This bracket is the fixed end of a bicycle's rear derailleur: an M10 bolt with a 15 mm head clamps it to the frame's hanger, and the body swings on it. Measured rearward and up from the bolt's axis, in mm, the body's 5 mm axle lies at (25.3, 10), parallel to the bolt; the hanger's stop supports the bracket from below at (10.9, -3.1), inboard of the hanger's outer face; and an adjusting screw in the body presses on it at (27, -1.2), pointing forward and down at 48°. The bolt's head seats 5 mm from the hanger, an 11.8 × 1 mm ring lies round the bolt at the hanger's face, the body's fork is 8.0 mm wide at the axle, and its swing must end after 40°. A hand can load the stops with 6 N m, and a knock can push 150 N sideways, up to 67 mm below the bolt; 20,000 are needed a year, for use in rain and road dirt.

Stops, lugs and a bolt seat in one small piece suit a die casting in A380 aluminium, painted. It is 7 mm thick, which leaves the 8.0 mm fork room for a washer and paint.

- **Hanger lug:** it stands 4.5 mm proud and is about 6 mm deep from top to bottom. 6 N m at 11 mm is 545 N, about 26 MPa of shear over its 21 mm² root. Bending is worse: at half the lug's height, 2.25 mm from the root, the same force gives 1,230 N mm on a section modulus of about 17 mm³, or 72 MPa, and A380 yields at about 160 MPa. A lug 2 mm shallower would pass in shear, at 41 MPa, but its 7 mm³ would see 175 MPa in bending and yield.
- **Axle eye:** the hole is reamed to 5 mm after casting. The adjusting screw acts 8.8 mm from it, so 6 N m gives 680 N, or 19 MPa of bearing pressure over 5 × 7 mm.
- **Swing stop:** a flat edge 6.7 mm from the axle meets the fork.
- **Bolt seat:** the head sinks 2 mm into the back, and a 12 mm recess in the front takes the ring.
- **Pocket:** 4 mm deep in the back, it avoids a thick lump of metal and leaves a 3 mm floor. The side knock twists this section; that is to be tested.

The model, in CadQuery:

```python
"""Bracket: x to the rear, y up, z toward the wheel.

The bolt's axis is at BOLT_AT, not at the origin; the hanger's outer face is at z = HANGER_FACE.
"""

from math import cos, radians, sin, tan
import cadquery as cq


def polar(r, angle, about=(0, 0)):
    return about[0] + r * cos(radians(angle)), about[1] + r * sin(radians(angle))


def turned(p, angle, about=(0, 0)):
    return polar(p[1], angle + 90, polar(p[0], angle, about))


HEADING = 48
BOLT_AT = (-1.1, 64.5)
AXLE_AT = (24.2, 74.5)
HANGER_FACE = -20
BRACKET_T = 7
BRACKET_BACK = HANGER_FACE - BRACKET_T
BRACKET_AXLE_D = 5
EYE_R = 5
TAIL = 6.7
PRONG = -7.2
BRACKET = [(-10.2, 55.3, 9.3), (9, 56, 3), (12, 61.5, 3), (15.3, 64.3, 2), (24, 61.2, 2), (*turned((PRONG, -10.8), HEADING, AXLE_AT), 0.8),
           (*turned((PRONG, -EYE_R), HEADING, AXLE_AT), 0.5), (*turned((TAIL, -EYE_R), HEADING, AXLE_AT), EYE_R),
           (*turned((TAIL, 9.9), HEADING, AXLE_AT), 3), (9.4, 80.5, 5), (7.6, 71.2, 4.5), (0, 73.6, 8), (-10.2, 72.7, 7.5)]
BRACKET_LUG = [(8.6, 71, 1.6), (12.2, 71, 1.6), (13.8, 80.6, 1.6), (10, 79.3, 1.6)]
HANGER_LUG = [(8.5, 61.9, 1.3), (11, 60.9, 1.3), (14, 66.9, 1.1), (8.7, 67.1, 1.3)]  # its depth is set by bending
BRACKET_POCKET = [(9.5, 66, 2), (17, 67, 2), (18.5, 81, 2), (12, 78, 2)]
THREAD_D = 10
BOLT_HEAD = 15
BOLT_SEAT = -5
RING_SEAT = -1.2


def outline(corners, level):
    """Draws a closed outline of (x, y, corner radius) at a level."""
    sketch = cq.Workplane("XY", origin=(0, 0, level))
    for i, (x, y, r) in enumerate(corners):
        corner = cq.Vector(x, y)
        back = (cq.Vector(*corners[i - 1][:2]) - corner).normalized()
        ahead = (cq.Vector(*corners[(i + 1) % len(corners)][:2]) - corner).normalized()
        half = back.getAngle(ahead) / 2
        start = corner + back * (r / tan(half))
        middle = corner + (back + ahead).normalized() * (r / sin(half) - r)
        end = corner + ahead * (r / tan(half))
        sketch = sketch.lineTo(start.x, start.y) if i else sketch.moveTo(start.x, start.y)
        sketch = sketch.threePointArc((middle.x, middle.y), (end.x, end.y))
    return sketch.close()


def pad(corners, start, end, taper):
    """Extrudes an outline from one level up to another, narrowing by the taper."""
    return outline(corners, start).extrude(end - start, taper=taper)


def soft_pad(corners, start, end, radius, taper=2):
    """A drafted pad whose far edge is rounded."""
    return pad(corners, start, end, taper).faces(">Z").edges().fillet(radius)


bolt_seat = (
    cq.Workplane("XZ", origin=(*BOLT_AT, HANGER_FACE))
    .polyline([(0, -8), (BOLT_HEAD / 2 + 0.5, -8), (BOLT_HEAD / 2 + 0.2, BOLT_SEAT), (THREAD_D / 2 + 0.25, BOLT_SEAT),
               (THREAD_D / 2 + 0.1, RING_SEAT), (6, RING_SEAT), (6.1, 1), (0, 1)])
    .close()
    .revolve(360, (0, 0, 0), (0, 1, 0))
)

result = (
    soft_pad(BRACKET, BRACKET_BACK, HANGER_FACE, 1, 1.5)
    .union(soft_pad(BRACKET_LUG, HANGER_FACE - 1, HANGER_FACE + 1.5, 0.9, 5))
    .union(soft_pad(HANGER_LUG, HANGER_FACE - 1, HANGER_FACE + 4.5, 0.5, 3))  # rests on the hanger's stop
    .cut(pad(BRACKET_POCKET, BRACKET_BACK, HANGER_FACE - 3, 5))
    .cut(bolt_seat)
    .copyWorkplane(cq.Workplane("XY", origin=(0, 0, HANGER_FACE)))
    .pushPoints([AXLE_AT])
    .hole(BRACKET_AXLE_D)
)
```
